The head of a gantry column carries a beam in front of the shaft. This part props that head from below. Heights are from the floor; depths are from the shaft's front face.

- The shaft is 200 mm wide, and its face ends at 2,355 mm, where a cap plate ties the head back.
- The head plate's rear face is 316 mm in front of the shaft. It spans 2,075 to 2,390 mm and is 420 mm wide, narrowing to 220 mm at its foot.
- Bolt heads with 37 mm washers sit on that rear face, 160 mm to either side of the middle, from 2,150 to 2,360 mm. A spanner must reach them.
- The worst push along the part is about 20 kN, and it should hardly give.
- Indoors, painted after welding.
- 80 a year.

A prop at 45° spans the 316 mm gap with an axis 447 mm long. It leaves the shaft at 1,770 mm and meets the head plate between 2,086 and 2,298 mm, inside the plate's height.

I saw it from 200 × 150 × 8 mm hollow section in S355. Both ends take the same 45° cut, and the two cuts are parallel, so the saw is set once. The section has 5,190 mm², so 20 kN gives only 4 MPa; stiffness is what the size buys. The 200 mm width matches the shaft and leaves 41 mm between the tube and the bolts' washers.

Welding shuts both ends, so one side has a 5 mm vent for the hot air.

The model, in CadQuery:

```python
"""Brace, built upright about the middle of its axis. On the column it leans 45 degrees forward, with its +z end on the head plate and its -y side underneath."""

import math
import cadquery as cq

COLUMN_Y = 510
SHAFT_W = 200
SHAFT_R = 15
BRACE_WALL = 8
BRACE_D = 150
BRACE_SLOPE = 45
HEAD_T = 19.5
BEAM_D = 150
BEAM_PAD_T = 24.5
VENT = 5
HEAD_Y = BEAM_D + BEAM_PAD_T - COLUMN_Y
BRACE_REACH = -HEAD_Y - HEAD_T
BRACE_L = BRACE_REACH / math.cos(math.radians(BRACE_SLOPE))


def tube(width, depth, wall, radius, length):
    inside = (
        cq.Workplane("XY")
        .box(width - 2 * wall, depth - 2 * wall, length)
        .edges("|Z")
        .fillet(radius - wall)
    )
    return cq.Workplane("XY").box(width, depth, length).edges("|Z").fillet(radius).cut(inside)


def mitred(length, reach, angle):
    """The room between the two slanted planes at the ends, seen from the side."""
    rise = reach * math.tan(math.radians(angle))
    return (
        cq.Workplane("YZ")
        .polyline([
            (-reach, -length / 2 - rise),
            (reach, -length / 2 + rise),
            (reach, length / 2 + rise),
            (-reach, length / 2 - rise),
        ])
        .close()
        .extrude(SHAFT_W, both=True)
    )


vent = cq.Workplane("YZ", origin=(-SHAFT_W / 2, 0, 0)).circle(VENT / 2).extrude(BRACE_WALL)

brace = (
    tube(SHAFT_W, BRACE_D, BRACE_WALL, SHAFT_R, BRACE_L + 2 * BRACE_D)
    .intersect(mitred(BRACE_L, BRACE_D, BRACE_SLOPE))
    .cut(vent)
)

result = brace
```
